A steel sensor mast of about 30 kg stands on a truck's frame, but a plastic hood 3.1 mm thick lies between them. The hood must not be squeezed, or the mast will work loose. Design the piece that carries the clamping force through a window in the hood. Each mast has two such places, which makes 240 pieces a year.

Datum is midway between two M8 screws that stand 80 apart, across the truck; each pulls with about 15 kN. The window is 114 wide, centred on datum, and reaches from 16 ahead of the screws to 40 behind them. The frame's flat seat lies flush with the hood's underside. It has a cable opening 40 wide, from 18 behind the screws backward, which must stay free. The mast's flat base covers the whole window.

The piece has to be thicker than the hood and stiff under the screws. I take 6 mm S355 plate, laser cut flat and zinc plated. It stands 2.9 above the hood, so the mast's base never touches plastic, even where the formed sheet is a little thick.

It measures 110 x 52 and so has 2 mm of play all round in the window. The hood can move with heat, and can be fitted first with the pads dropped in afterwards. A notch 40 wide and 20 deep in the rear edge follows the seat's opening and lets the cables through.

The two screws' 30 kN don't spread over all the remaining 4,800 mm², but pass close round the holes. Even on a ring no wider than a screw's head, 13 outside and 9 inside, 15 kN make only about 220 MPa, and S355 yields at 355. So the steel doesn't settle. Paint would, so the seat and the mast's base must be masked where they touch the pad, and the seat's underside where the screws' heads bear; then the screws stay tight. The 9 mm holes lie 80 apart, 14 from the front edge. The pad is the same either way up, so it fits both places.

The model, in FreeCAD:

```python
"""Gantry pad."""

import FreeCAD as App
import Part
from FreeCAD import Vector

SIDES = (-1, 1)
PAD_T = 6
DUCT_X = -369
GANTRY_SCREW_X = -398
GANTRY_SCREW_PITCH = 80
CLEARANCE = {3: 3.4, 4: 4.5, 5: 5.5, 6: 6.6, 8: 9, 10: 11, 12: 13.5, 16: 17.5}


def rounded_plate(x, length, width, thickness, radius):
    """Plate with rounded corners, centred on (x, 0) and standing on z = 0."""
    plate = Part.makeBox(length, width, thickness, Vector(x - length / 2, -width / 2, 0))
    upright = [e for e in plate.Edges if e.BoundBox.ZLength > thickness / 2]
    return plate.makeFillet(radius, upright)


def bore(shape, d, depth, *places, way=Vector(0, 0, 1)):
    """Holes from each of the places along a direction."""
    return shape.cut([Part.makeCylinder(d / 2, depth, at, way) for at in places])


PAD_X, PAD_L, PAD_W = -386, 52, 110


def make_gantry_pad():
    """Stands in a window of the hood, so that the screws don't squeeze the plastic.
    x runs backward, y across the truck and z up from the frame's seat; the datum between the screws lies at x = -398."""
    pad = rounded_plate(PAD_X, PAD_L, PAD_W, PAD_T, 6)
    pad = pad.cut(rounded_plate(DUCT_X + 9, 40, 40, PAD_T, 6))
    return bore(pad, CLEARANCE[8], PAD_T, *[Vector(GANTRY_SCREW_X, s * GANTRY_SCREW_PITCH / 2, 0) for s in SIDES])


result = make_gantry_pad()
Part.show(result)
```
